An optical encoder board has to stand centred behind a motor's rear bell, at a fixed height, so that its read head sees a disc on the shaft. Design the part that carries it.

Measure z rearward from the bell's face. The bell offers a 20 mm bore on the shaft's axis, with a bearing 3 mm below the face, and two M2 threads at y = ±15.25. A ring of 48 mm bore stands round the area. The board is 46 mm across and 1.6 mm thick, with a central 14.6 mm hole and screw holes at x = ±19.5; its underside belongs at z = 5.5. The disc turns at z = 8.95, and the head tolerates about 0.35 mm less gap than nominal. An 8.5 mm shaft passes through. Temperature reaches 80 °C. Build rate: 50,000 a year.

Height and centring matter here, so both come straight from the mould. PA6-GF30 keeps its size well enough at 80 °C and takes tapping screws.

A 2 mm plate lies on the bell. Below it a 19.8 mm spigot, 2 mm deep, centres it in the 20 mm bore and stops 1 mm short of the bearing. Above it a tube rises to z = 5.5 and ends in a 14.4 mm lip that centres the board's 14.6 mm hole. The lip is as high as the board is thick, so it stays 1.85 mm below the disc.

Two 5 mm posts at x = ±19.5 carry the board at the same height. Their 1.8 mm holes take 2.2 mm tapping screws. The plate is 44 mm across and grows to 46 mm round the posts, inside the bell's ring. Two 2.3 mm holes pass the M2 screws, whose heads fit under the board.

All cores pull along the axis, with the mould parting at the bell face.

The part in CadQuery (millimetres):

```python
"""Encoder bracket. z = 0 lies on the rear bell; a tube centres the board and two posts take its screws."""

import math

import cadquery as cq

DRAFT = 1  # degrees, on the plate, tube and posts, and in the tube's bore
LEAD_IN = 0.4
ROOT_R = 0.5  # inside corners of mouldings
BRACKET_D = 44
BRACKET_T = 2
BRACKET_SPIGOT = (16.5, 19.8, 2)  # bore, outside, height
BRACKET_TUBE = (12.4, 16.4)
BRACKET_LIP_D = 14.4
BRACKET_SCREW_Y = 15.25
BRACKET_HOLE_D = 2.3
POST_X = 19.5
POST_D = 5
POST_H = 5.5
POST_HOLE_D = 1.8
BOARD_T = 1.6
BRACKET_SCREWS = [(0, -BRACKET_SCREW_Y), (0, BRACKET_SCREW_Y)]
POSTS = [(-POST_X, 0), (POST_X, 0)]

spigot_bore, spigot_d, spigot_h = BRACKET_SPIGOT
tube_bore, tube_d = BRACKET_TUBE
top = POST_H + BOARD_T

outline = cq.Sketch().circle(BRACKET_D / 2).push(POSTS).circle(POST_D / 2 + 1).reset().clean()
bracket = cq.Workplane("XY").placeSketch(outline).extrude(BRACKET_T, taper=DRAFT)
tube_and_posts = (
    cq.Workplane("XY", origin=(0, 0, BRACKET_T))
    .circle(tube_d / 2)
    .pushPoints(POSTS)
    .circle(POST_D / 2)
    .extrude(POST_H - BRACKET_T, taper=DRAFT)
)
bracket = bracket.union(tube_and_posts)
plate = bracket.faces("+Z").faces("<Z").val()
roots = [edge for wire in plate.innerWires() for edge in wire.Edges()]
bracket = bracket.newObject(roots).fillet(ROOT_R)

lip = cq.Workplane("XY", origin=(0, 0, POST_H)).circle(BRACKET_LIP_D / 2).extrude(BOARD_T)
spigot = cq.Workplane("XY").circle(spigot_d / 2).circle(spigot_bore / 2).extrude(-spigot_h)
bracket = bracket.union(lip).union(spigot)
under_tube = bracket.faces("-Z").faces(">Z").faces(cq.selectors.AreaNthSelector(0))
bracket = under_tube.edges().fillet(ROOT_R)
bracket = bracket.faces("<Z").edges(cq.selectors.RadiusNthSelector(-1)).chamfer(LEAD_IN)
bracket = bracket.faces(">Z").edges().chamfer(LEAD_IN / 2)

# the bore is narrowest at the top
bore_top_r = tube_bore / 2 - 0.1
bore_base_r = bore_top_r + top * math.tan(math.radians(DRAFT))
bracket = bracket.cut(cq.Workplane(obj=cq.Solid.makeCone(bore_base_r, bore_top_r, top)))

result = (
    bracket.copyWorkplane(cq.Workplane("XY", origin=(0, 0, top)))
    .pushPoints(BRACKET_SCREWS)
    .hole(BRACKET_HOLE_D)
    .pushPoints(POSTS)
    .hole(POST_HOLE_D)
)
```
